A rideable ball steers by sliding a weight sideways under its deck. The weight is a stack of four equal plates under a carriage. Datum: the middle of the carriage's flat underside, x along the stroke.

- The stack weighs at least 40 kg, and one person can lift a plate.
- The carriage has M10 threads at x ±65, y ±90.
- Sixteen M4 cap screws hold the carriage to its guides. Their heads, 7 across and 4 high, stand below the underside at x ±62 and ±88, y ±117 and ±143. A key must reach them with the stack in place.
- Tyres pass at y ±240. At the end of the stroke the stack must clear a sphere of 994 radius inside, centred 590 back toward the vehicle's middle and 543 above the datum.
- Peak acceleration is 21 m/s² along x. Dry indoor air.
- Four plates a year.

The stack must be heavy in little height, so I use steel: mild S235, 20 thick, laser-cut and zinc-plated. At 215 x 320 a plate weighs 10.5 kg after its holes. Four make 42 kg, and each is still a one-person lift.

The outline leaves 80 to the tyres on each side. With the stack 80 deep, its lowest outer corner lies 949 from the sphere's centre at full stroke, 45 clear. The corners have a 12 radius.

Four 11 mm holes pass the M10 bolts. Sixteen more of the same size lie over the M4 heads: in the top plate they make room for the heads, so it lies flat on the carriage, and in the others they let the key through. That also keeps all four plates identical.

At 21 m/s² the stack pushes with 42 x 21 = 880 N, or 220 N a bolt, which the clamping friction of an M10 holds easily.

The model, in CadQuery:

```python
"""Weight plate. The origin is the middle of its underside; the brief's datum, the carriage's underside, lies on the top plate at z = 20."""

import cadquery as cq

MID_Y = 130
BLOCK_X = 75
BLOCK_PITCH = 26
WEIGHT_L = 215
WEIGHT_W = 320
PLATE_T = 20
WEIGHT_BOLTS = [(x, y) for x in (-65, 65) for y in (-90, 90)]
SIDES = (-1, 1)
CLEAR = {3: 3.4, 4: 4.5, 5: 5.5, 6: 6.6, 8: 9, 10: 11}


def square(a, b=None, at=(0, 0)):
    return [(at[0] + s * a / 2, at[1] + t * (b or a) / 2) for s in SIDES for t in SIDES]


BLOCKS = square(2 * BLOCK_X, 2 * MID_Y)
BLOCK_SCREWS = [p for at in BLOCKS for p in square(BLOCK_PITCH, at=at)]


def make_weight_plate():
    return (
        cq.Workplane("XY")
        .box(WEIGHT_L, WEIGHT_W, PLATE_T, centered=(True, True, False))
        .edges("|Z")
        .fillet(12)
        .faces(">Z")
        .workplane(origin=(0, 0, PLATE_T))
        .pushPoints(WEIGHT_BOLTS + BLOCK_SCREWS)  # for its bolts, and for the heads of the guide blocks' screws
        .hole(CLEAR[10])
    )


result = make_weight_plate()
```
